Level beam that holds two bar lights, left and right of a camera.
- Datum: the beam's centre, x along it, y up.
- It is held in the middle between two flat faces, 70 wide and 60 high. Four M5 screws pull them together at (±25, ±23) and pass above and below the beam.
- Each light hangs on a bracket 36 wide by one M6 screw with a 17 mm washer behind. It must be settable anywhere from 80 to 250 either side.
- A light with its bracket weighs 1.2 kg, centred 210 out in front.
- Indoors; set up by hand. One per machine, 150 machines a year.

The holder grips by its faces, so the beam needs no holes in the middle. A height of 35 passes between the M5 screws with 3 to spare on each side.

It is cut from 8 mm aluminium plate, 600 long with 12 mm corners. Two slots, 230 x 8, let each M6 screw travel from about 59 to 281 from the centre, and the washer bears on both lips of the slot.

The lights hang forward, so twist matters more than sag: 1.2 × 9.81 × 0.21 = 2.5 N m a side. The two 13.5 x 8 strips beside a slot share it at about 6 MPa. A thinner plate would carry that as well, but would let the lights droop more.

CAD program (OpenSCAD, mm):

```openscad
// Crossbar.

$fn = 96;

CLEAR_6 = 6.6;
CROSSBAR = [600, 35, 8];
corner = 12;

slot_places = [[-170, 0], [170, 0]];
slot_length = 230;
slot_width = CLEAR_6 + 1.4;

module rounded_rectangle(w, h, r) {
    offset(r = r)
        square([w - 2 * r, h - 2 * r], center = true);
}

// length is overall, including the round ends
module slot(length, width) {
    hull()
        for (side = [-1, 1])
            translate([side * (length - width) / 2, 0])
                circle(d = width);
}

// A flat plate with round corners and slots.
linear_extrude(height = CROSSBAR[2])
    difference() {
        rounded_rectangle(CROSSBAR[0], CROSSBAR[1], corner);
        for (place = slot_places)
            translate(place)
                slot(slot_length, slot_width);
    }
```
